To change a tool, the user locks a balancer's rope drum with this sprung plunger. Distances run rearward from the drum's rear face: the drum's plate is 5 mm thick and has 10 mm holes on a 23 mm radius. The case has a 9 mm bore from 3 to 30 mm, then a 5.3 mm hole out to its end face at 41 mm. A 3 mm cross pin through the plunger serves as the handle; it rests in a notch with its floor at 39 mm when released, or at 33 mm, a quarter turn on, when locked. A coil spring, 6.6 mm inside and 8.2 mm outside, pushes forward from the bore's end at 30 mm and is 13 mm long when released. The locked drum pushes sideways with up to 450 N. Needed: 8,000 a year, for dusty indoor use.

The notches set the stroke: 6 mm between released and locked. Released, the nose stands 2 mm clear of the drum; locked, it reaches 4 mm into the 5 mm plate.

The nose is 8.8 mm across, a sliding fit in the 9 mm bore. With 450 N acting about 5 mm outside the bore it sees only 34 MPa, so wear matters more than strength. C45 is used, with only the nose hardened; the stem stays tough round its cross hole.

Behind the nose a 6.3 mm step guides the spring from inside. It ends 3 mm short of the bore's end, so the plunger can be pulled 3 mm. That lifts the cross pin 1 mm clear of the end face, enough to turn it. The 5 mm stem passes through the case and takes the pin 40.5 mm behind the drum.

All steps fall in one direction, so the shape is cold headed from wire.

The part in FreeCAD (millimetres):

```python
"""Lock plunger, in its released place. Y runs rearward; the drum's rear face is at y = 124."""

import FreeCAD as App
import Part
from FreeCAD import Vector

LOCK_BORE = 9
LOCK_STEM = 5
LOCK_FLOOR = 154
LOCK_NOSE = 126
LOCK_SHOULDER = 141
LOCK_END = 168.5
LOCK_LIFT = 3
CROSS_D = 3
CROSS_Y = 164.5


def turned(*profile):
    """A solid of revolution from (radius, place along the axis)."""
    points = [Vector(r, y, 0) for r, y in profile]
    face = Part.Face(Part.makePolygon(points + points[:1]))
    return face.revolve(Vector(0, 0, 0), Vector(0, 1, 0), 360)


def lock_profile():
    stem, step, nose = LOCK_STEM / 2, LOCK_STEM / 2 + 0.65, LOCK_BORE / 2 - 0.1
    return [(0, LOCK_NOSE), (nose - 0.5, LOCK_NOSE), (nose, LOCK_NOSE + 0.5), (nose, LOCK_SHOULDER), (step, LOCK_SHOULDER),
            (step, LOCK_FLOOR - LOCK_LIFT), (stem, LOCK_FLOOR - LOCK_LIFT), (stem, LOCK_END - 0.5), (stem - 0.5, LOCK_END), (0, LOCK_END)]


plunger = turned(*lock_profile())
hole = Part.makeCylinder(CROSS_D / 2, LOCK_BORE, Vector(-LOCK_BORE / 2, CROSS_Y, 0), Vector(1, 0, 0))

result = plunger.cut(hole)
Part.show(result)
```
